The remote control's receiver and its aerial need a stand on top of a spraying drone's hub. Datum: the hub plate's upper face and the stand's axis, with -x toward the hub's centre.

- Two M3 nuts in the plate lie at y = ±17 mm.
- The receiver, 5 x 18 x 32 mm and 5 g, goes inside, upright.
- The aerial, 12 g and 68 mm high, stands on top. Its M6 stud is 7 mm long and takes a nut 10 mm across flats and 3 mm high from inside.
- A 2.5 mm cable leaves toward -x, with its centre 4.3 mm above the plate.
- Room toward -x: 25 mm from the axis.
- With its aerial it must stay under 200 mm high.
- It must shed rain, spray and wash water, and let 2.4 GHz through.
- Yearly need: 200.

The receiver and the nut can go in from below if the stand is a tube closed at the top and open at the bottom. The only hole in the top is then the stud's, and the aerial's base covers it. Printing in PA12 makes the inner ribs in one piece without a mould, and the material lets the radio signal through.

The tube is 26 mm in diameter with 2 mm walls. Its 22 mm bore takes the 18 mm receiver and leaves room to turn the aerial's nut. The outside still clears the heads of the screws at 17 mm. A base 44 x 14 mm and 4 mm thick carries those screws.

At 70 mm high, the tube holds the receiver from 26 to 58 mm. Below it the cable has room to bend, and above it the aerial's stud ends 5 mm clear. Two ribs guide the receiver's edges with 0.4 mm of play, and it is bonded to one of them. A 3 mm slot at the foot, 5.8 mm high, lets the cable out toward the hub.

CAD program (build123d, mm):

```python
"""Receiver tower."""

from functools import cache
from build123d import *

UP = (Align.CENTER, Align.CENTER, Align.MIN)
M3, M4 = 3, 4
CLEAR = {M3: 3.4, M4: 4.5}  # ISO 273, medium
SPACER_H = 2
GROOVE_Z = 2.3
FOOT_BOLT_Y = 17
FOOT_D = 42
FOOT_T = 4
NOTCH_W = 3
TOWER_OD, TOWER_TALL, TOWER_WALL, RECEIVER = 26, 70, 2, (5, 18, 32)
RECEIVER_Z = 26
AERIAL_STUD = 6


@cache
def make_receiver_tower():
    with BuildPart() as tower:
        with BuildSketch():
            SlotOverall(FOOT_D + 2, 14, rotation=90)
            with Locations((0, FOOT_BOLT_Y), (0, -FOOT_BOLT_Y)):
                Circle(CLEAR[M3] / 2, mode=Mode.SUBTRACT)
        extrude(amount=FOOT_T)
        Cylinder(TOWER_OD / 2, TOWER_TALL, align=UP)
        fillet(tower.faces().sort_by(Axis.Z)[-1].edges(), 2.5)
        Cylinder(TOWER_OD / 2 - TOWER_WALL, TOWER_TALL - TOWER_WALL, align=UP, mode=Mode.SUBTRACT)
        with Locations((0, RECEIVER[1] / 2, RECEIVER_Z), (0, -RECEIVER[1] / 2 - 3.4, RECEIVER_Z)):
            Box(RECEIVER[0], 3, RECEIVER[2], align=(Align.CENTER, Align.MIN, Align.MIN))  # the receiver slides between these ribs and is bonded to the first
        Hole(AERIAL_STUD / 2 + 0.2)
        with BuildSketch(Plane.YZ):
            SlotOverall(2 * (SPACER_H + GROOVE_Z) + NOTCH_W, NOTCH_W, rotation=90)
        extrude(amount=-TOWER_OD, mode=Mode.SUBTRACT)
    return tower.part


result = make_receiver_tower()
```
